This part leads drinking water through a tap, from inlet shank to valve to spout. Datum: worktop and spout axis, x toward the valve; 50,000 a year.
- Shank, at x -6 from below: 7/16-24 thread to z 44, tightened on a cone from 9.8 to 8.95 mm at its top; O-ring at z 51, end at z 53.5. It pulls down with 900 N.
- A post with an 11.5 mm hole supports this part at z 31.
- Valve, along x at z 63.5: M15 x 1, shoulder at x 10, O-ring bore 16 mm. Its inlet washer, 11.6 mm outside and 8.8 mm inside, presses on a seat at x -4.5. Water leaves its sides between x -0.5 and 2.5, at any angle.
- Spout: 9.5 mm pipe on the axis, foot at z 77. It turns, needs two seals of 1.5 mm cord, and is kept by an M3 screw from the back at z 88. It brings 6.8 N m of bending.
- A 14.1 mm sleeve fits over the top, z 92 to 98.
- A waste tube below reaches z 52.
- 5.5 bar, 2 L/min.

Three ports in three directions, pressure and a 900 N pull suit a hot brass forging, bored from each side. The listed grade, CW617N, holds lead; for drinking water it must be ordered as CW724R.

The forging is a 19.5 mm barrel for the valve, a 16.2 mm neck for the spout and a leg for the shank that widens to 16.3 mm at its foot. The barrel's underside is at z 53.7, clear of the waste tube. Round the thread the leg has at least 85 mm2 of wall, so 900 N gives 11 MPa.

The inlet must arrive behind the valve's seat. A 3.5 mm riser at x -7.75 does this and leaves 1.5 mm of metal to the seat. On the outlet side, a 16 mm ring chamber collects water wherever the valve's openings end up, and a 4 mm drilling takes it up to the spout.

The spout's seal grooves are cut in the neck at z 80 and 83.5, 1.2 mm deeper than the pipe's surface, so the pipe stays plain. Each seal bore has a 30 degree lead. The neck's top is turned to 14 mm for the sleeve.

The model, in CadQuery:

```python
"""Waterway."""

from math import radians, tan
import cadquery as cq

VALVE_Z = 63.5
TUBE_D = 9.5
FOOT_Z = 77
SPOUT_SEALS = (80, 83.5)
KEEPER_Z = 88
GRUB_D = 3
GLAND = 1.2
GROOVE_W = 2
SEAL_LEAD, LEAD_ANGLE = 0.45, 30  # each lead opens wider than the ring, which stands 0.3 proud
BARREL_D, BARREL_BACK_X, MOUTH_X, FORGE_R = 19.5, -3.5, 10, 3
NECK_D, NECK_Z, NECK_FIT, NECK_FIT_Z, NECK_BORE, OUTLET_D = 16.2, 97, 14, 91, 9.7, 4
LEG_D, LEG_FLARE, LEG_CORE, LEG_BORE = 14, 2, 10.1, 9
LEG_Z, LEG_THREAD_Z, LEG_CORE_Z, LEG_FLOOR_Z = 31, 46, 48, 54
RISER_D, RISER_X, INLET_D, INLET_X = 3.5, -7.75, 6, -10
CHAMBER_D = 16
CHAMBER_L = 4.5
VALVE_THREAD = 15
VALVE_CORE = 14
SEAT_AT = -14.5
THREAD_AT = -7.5
RELIEF_AT = -2.8
SHANK_D = 25.4 * 7 / 16
SHANK_X = -6
LEAD_SLOPE = tan(radians(LEAD_ANGLE))
LEAD_L = SEAL_LEAD / LEAD_SLOPE

# forging: barrel with a round back, neck and flared leg
barrel_r = BARREL_D / 2
barrel = (
    cq.Workplane("XY", origin=(0, 0, VALVE_Z))
    .moveTo(BARREL_BACK_X - barrel_r, 0)
    .threePointArc(
        (BARREL_BACK_X - barrel_r * 0.5**0.5, barrel_r * 0.5**0.5),
        (BARREL_BACK_X, barrel_r),
    )
    .lineTo(MOUTH_X, barrel_r)
    .lineTo(MOUTH_X, 0)
    .close()
    .revolve(360, (0, 0, 0), (1, 0, 0))
)
neck = cq.Workplane("XY", origin=(0, 0, VALVE_Z)).circle(NECK_D / 2).extrude(NECK_Z - VALVE_Z)
forging = barrel.union(neck).edges("not (%LINE or %CIRCLE)").fillet(FORGE_R / 2)

leg_l = VALVE_Z - LEG_Z
leg = cq.Solid.makeCone(
    LEG_D / 2 + leg_l * tan(radians(LEG_FLARE)), LEG_D / 2, leg_l, pnt=cq.Vector(SHANK_X, 0, LEG_Z)
)
forging = (
    forging.union(cq.Workplane(obj=leg))
    .edges("not (%LINE or %CIRCLE)")
    .filter(lambda e: e.Center().z < VALVE_Z)
    .fillet(FORGE_R)
)

# valve port
valve_port = (
    cq.Workplane("XZ", origin=(MOUTH_X, 0, VALVE_Z))
    .polyline([
        (0, 0),
        (0, CHAMBER_D / 2 + SEAL_LEAD),
        (-LEAD_L, CHAMBER_D / 2),
        (RELIEF_AT, CHAMBER_D / 2),
        (RELIEF_AT, VALVE_THREAD / 2),
        (THREAD_AT, VALVE_THREAD / 2),
        (THREAD_AT, CHAMBER_D / 2),
        (THREAD_AT - CHAMBER_L, CHAMBER_D / 2),
        (THREAD_AT - CHAMBER_L, VALVE_CORE / 2),
        (SEAT_AT, VALVE_CORE / 2),
        (SEAT_AT, INLET_D / 2),
        (INLET_X - MOUTH_X, INLET_D / 2),
        (INLET_X - MOUTH_X, 0),
    ])
    .close()
    .revolve(360, (0, 0, 0), (1, 0, 0))
)

# outlet, spout socket with its seal grooves, and the neck's fit
outlet = (
    cq.Workplane("XZ")
    .polyline([
        (0, VALVE_Z),
        (OUTLET_D / 2, VALVE_Z),
        (OUTLET_D / 2, FOOT_Z),
        (NECK_BORE / 2, FOOT_Z),
        (NECK_BORE / 2, NECK_Z - LEAD_L),
        (NECK_BORE / 2 + SEAL_LEAD, NECK_Z),
        (0, NECK_Z),
    ])
    .close()
    .revolve(360, (0, 0, 0), (0, 1, 0))
)
for z in SPOUT_SEALS:
    outlet = outlet.union(
        cq.Workplane("XY", origin=(0, 0, z - GROOVE_W / 2)).circle(TUBE_D / 2 + GLAND).extrude(GROOVE_W)
    )
neck_fit = (
    cq.Workplane("XY", origin=(0, 0, NECK_FIT_Z))
    .circle(NECK_D)
    .circle(NECK_FIT / 2)
    .extrude(NECK_D)
)

# for the spout's screw
keeper = cq.Workplane("XZ", origin=(0, 0, KEEPER_Z)).circle(GRUB_D / 2).extrude(-NECK_D)

# shank port; the seal clears the thread
shank_port = (
    cq.Workplane("XZ", origin=(SHANK_X, 0, 0))
    .polyline([
        (0, LEG_Z),
        (SHANK_D / 2, LEG_Z),
        (SHANK_D / 2, LEG_THREAD_Z),
        (LEG_CORE / 2, LEG_THREAD_Z),
        (LEG_CORE / 2, LEG_CORE_Z),
        (LEG_BORE / 2 + SEAL_LEAD, LEG_CORE_Z),
        (LEG_BORE / 2, LEG_CORE_Z + LEAD_L),
        (LEG_BORE / 2, LEG_FLOOR_Z),
        (0, LEG_FLOOR_Z),
    ])
    .close()
    .revolve(360, (0, 0, 0), (0, 1, 0))
)

# riser behind the seat
riser = (
    cq.Workplane("XY", origin=(RISER_X, 0, LEG_FLOOR_Z))
    .circle(RISER_D / 2)
    .extrude(VALVE_Z - LEG_FLOOR_Z)
)

result = (
    forging.cut(valve_port)
    .cut(outlet)
    .cut(neck_fit)
    .cut(keeper)
    .cut(shank_port)
    .cut(riser)
)
```
